When a drone's tail boom is pushed into its clamps, the clamps are slack and the upper halves have sunk. I need an end piece that finds the way in and keeps the tube's cut edge off the wires.

The boom is 17.46 mm outside with a 0.7 mm wall. The clamps are bored to the same 17.46 mm, with a 0.5 mm chamfer on the entry side. Their lower halves are fixed. Empty, the upper halves drop by up to 1.95 mm, so the opening reaches only 6.8 mm above the boom's axis. Ahead of the clamps there is room for 20 mm, the last 9 mm of it only up to 8 mm above the axis.

Two servo leads come out through this end. They are drawn in one after the other with their plugs on, each plug 2.6 x 7.9 mm in section. The place is shaded and carries no flight load. 60 a year.

An empty clamp leaves 6.8 mm above the axis, so a square tube end of 8.7 mm radius would hit it. The bush starts with an 11.6 mm tip, 5.8 mm in radius, which enters with 1 mm to spare. Over 7 mm it widens to 17.26 mm and lifts the upper half as it goes. It stays 0.1 mm under the boom's surface all round, so it can't catch.

The bore is 9.4 mm. A plug measures 8.3 mm across its corners, so it passes, even with the first lead lying beside it. That leaves 1.1 mm of wall at the tip.

A spigot 6 mm long and 15.86 mm across is glued into the boom. With hardly any load and no sun, PETG is enough. It is printed standing on its tip.

The model, in OpenSCAD:

```openscad
// Boom bush. Leads the boom into its clamps and guards the servo leads; the boom's end is z = 0.

$fn = 96;

bush_l = 6;
boom_d = 17.462;
boom_wall = 0.7;
// the cone lifts the slack clamps as the boom goes in
boom_cone = 7;
boom_tip = 11.6;
boom_way = 9.4;
eps = 0.01;

difference() {
    union() {
        cylinder(h = boom_cone, r1 = boom_d / 2 - 0.1, r2 = boom_tip / 2);
        translate([0, 0, -bush_l])
            cylinder(h = bush_l + eps, r = boom_d / 2 - boom_wall - 0.1);
    }
    translate([0, 0, -bush_l - eps])
        cylinder(h = bush_l + boom_cone + 2 * eps, d = boom_way);
}
```
